One of two turning suction discs of a window cleaning robot; 100,000 a year. Heights are from the glass, on the disc's axis.

- Drive: a slightly tapered square lug, 9 across, from 16.3 down to 8, with a thread for a 2.9 screw in its end. 2.4 N m at peak, both ways, without play.
- Base above: underside at 20, air windows between radii 32 and 40. A rubber lip hangs from it to radius 48.3 and needs a smooth running face at 16.6.
- Cloth ring: bore of radius 56.25, floor at 5, with four hooks that reach 0.6 inward of radius 56. Their undersides slope at 45°, from 10.6 at that radius up to 11.2 at the tips. It has 60 gabled teeth between radii 51 and 53, with slots 1.45 wide, and is pushed on by hand at any angle.
- The cloth's inner face lies at 3. Air is drawn up through it, and suction of about 28 N mustn't pull it into the disc.
- Wet, 0 to 40 °C.

Air has to pass straight up through the disc while torque passes outward, so it is a wheel of twelve thin vanes between hub and rim, open in between. They are 2 thick at the foot out to radius 27 and 1.2 from there on, and end 0.5 mm above the cloth. A ring at radius 27 ties them halfway and keeps the cloth from being drawn in.

The vanes run on past the neck as pointed keys. Their points slide off the ring's gables into the nearest slots, so the ring seats at any angle. At peak each carries 2.4 N m / 12 / 52 mm, about 4 N.

Vanes 1.2 thick all the way would be too thin at the hub. 2.4 N m / 12 is 200 N mm for each, and with ring and rim holding it straight, about 130 of that would bend its root. The root would be 12.5 high and 1.35 thick on average, a section modulus of 3.8 mm³, so it would see about 35 MPa, both ways and in a sharp corner. ABS yields at about 40 and should see no more than half of that when the load reverses. So the vanes are 2 thick at the foot from the hub to the ring at radius 27, and 2.13 on average. Being stiffer, they take about 140 N mm at the root, but on 9.5 mm³ that is about 15 MPa, which leaves some room for the sharp corner. Beyond the ring less than 60 N mm bend the thin part, again about 15 MPa. The keys stay at 1.2, to fit the slots.

The hub's tapered socket is 0.08 smaller than the lug. One screw from below pulls it tight, so reversing finds no play. The rim ends at radius 56 with a 0.9 chamfer, over which the hooks ride. A flat land from radius 45 to 49 carries the seal's lip.

ABS, injection moulded: the vanes draw downward with the core, and a gate at the hub fills the rim evenly.

The part in CadQuery (millimetres):

```python
"""Disc. Vaned disc: the neck shows under the base; hub, vanes and rim"""

import math
import cadquery as cq

WALL, DRAFT = 2, 1
CLEAR_D = 3.4
LUG = 9
LUG_Z = 8
HUB_TOP_Z = 16
SQUARE_GRIP = 0.08
NECK_R, NECK_TOP_Z = 50, 17.7
LAND_R, LAND_Z = 45, 16.6  # the seal's lip runs here
RIM_R, RIM_Z, RIM_TOP_Z, GUARD_R, VANES, VANE_T, DISC_T = 56, 5, 11.5, 27, 12, 1.2, 1.8
VANE_ROOT_T = 2  # from the hub to the ring at GUARD_R, where the torque bends the vanes most
RING_R0 = 51
RIM_CHAMFER = 0.9
CLOTH_T = 3


def tan(degrees):
    return math.tan(math.radians(degrees))


def drafted(outline, z0, z1, angle=DRAFT):
    """The outline at z0, narrowing by the draft angle down to z1."""
    solid = cq.Workplane("XY").placeSketch(outline).extrude(z0 - z1, taper=angle)
    return solid.rotate((0, 0, 0), (1, 0, 0), 180).translate((0, 0, z0))


def turned(*points):
    """A solid of revolution about z through (radius, height) points."""
    return cq.Workplane("XZ").polyline(points).close().revolve(360, (0, 0, 0), (0, 1, 0))


def rib(x0, x1, z0, z1, thick=1.4, angle=0.6):
    """A drafted rib along x, rooted at z0."""
    root = cq.Sketch().rect(x1 - x0, thick + 2 * (z0 - z1) * tan(angle))
    return drafted(root, z0, z1, angle).translate(((x0 + x1) / 2, 0, 0))


def square(side, corner):
    return cq.Sketch().rect(side, side).vertices().fillet(corner)


foot, t = CLOTH_T + 0.5, DISC_T
vane = (
    cq.Workplane("XZ")
    .polyline([(6.2, foot), (RING_R0 - 0.8, foot), (RING_R0 - 0.7, RIM_TOP_Z - 1), (NECK_R - 1, RIM_TOP_Z - 1), (NECK_R - 1, HUB_TOP_Z), (6.2, HUB_TOP_Z)])
    .close()
    .extrude(t, both=True)
)
key = (  # its pointed end is a key for the ring
    cq.Workplane("YZ")
    .workplane(offset=NECK_R - 1)
    .polyline([(0.15, RIM_Z + 0.2), (t, RIM_Z + 2.5), (t, RIM_TOP_Z - 1), (-t, RIM_TOP_Z - 1), (-t, RIM_Z + 2.5), (-0.15, RIM_Z + 0.2)])
    .close()
    .extrude(RIM_R - NECK_R)
)
vane = (
    vane.union(key)
    .intersect(rib(0, RIM_R, NECK_TOP_Z, foot - 1, VANE_T))
    .union(rib(6, GUARD_R, HUB_TOP_Z, foot, VANE_ROOT_T))  # its ends lie inside the hub and the ring
)

disc = turned(
    (RIM_R - t, RIM_Z), (RIM_R - 0.5, RIM_Z), (RIM_R - 0.1, RIM_Z + 0.7), (RIM_R, RIM_TOP_Z - RIM_CHAMFER), (RIM_R - RIM_CHAMFER, RIM_TOP_Z),
    (NECK_R + 0.1, RIM_TOP_Z), (NECK_R, NECK_TOP_Z), (NECK_R - 0.95, NECK_TOP_Z), (NECK_R - 1, LAND_Z), (LAND_R + 0.03, LAND_Z), (LAND_R, HUB_TOP_Z), (LAND_R + 0.04, LAND_Z - t),
    (NECK_R - t, LAND_Z - t), (NECK_R - t + 0.1, RIM_TOP_Z - t), (RIM_R - t - 0.1, RIM_TOP_Z - t),
)
disc = disc.union(drafted(square(LUG + 4.8, 3.6), HUB_TOP_Z, foot, 0.6))
disc = disc.union(turned((GUARD_R - 0.6, foot), (GUARD_R + 0.6, foot), (GUARD_R + 0.75, HUB_TOP_Z), (GUARD_R - 0.75, HUB_TOP_Z)))  # ring that keeps the cloth from being drawn in
for i in range(VANES):
    disc = disc.union(vane.rotate((0, 0, 0), (0, 0, 1), i * 360 / VANES))
disc = disc.cut(drafted(square(LUG - SQUARE_GRIP, 1.2), HUB_TOP_Z, LUG_Z, 0.55))

# drafted recess for the screw head, and the screw's clearance hole
head_r, head_z = (LUG + 0.6) / 2, LUG_Z - WALL
disc = disc.cut(
    turned(
        (0, foot), (head_r + (head_z - foot) * tan(DRAFT), foot), (head_r, head_z),
        (CLEAR_D / 2, head_z), (CLEAR_D / 2, LUG_Z), (0, LUG_Z),
    )
)

result = disc
```
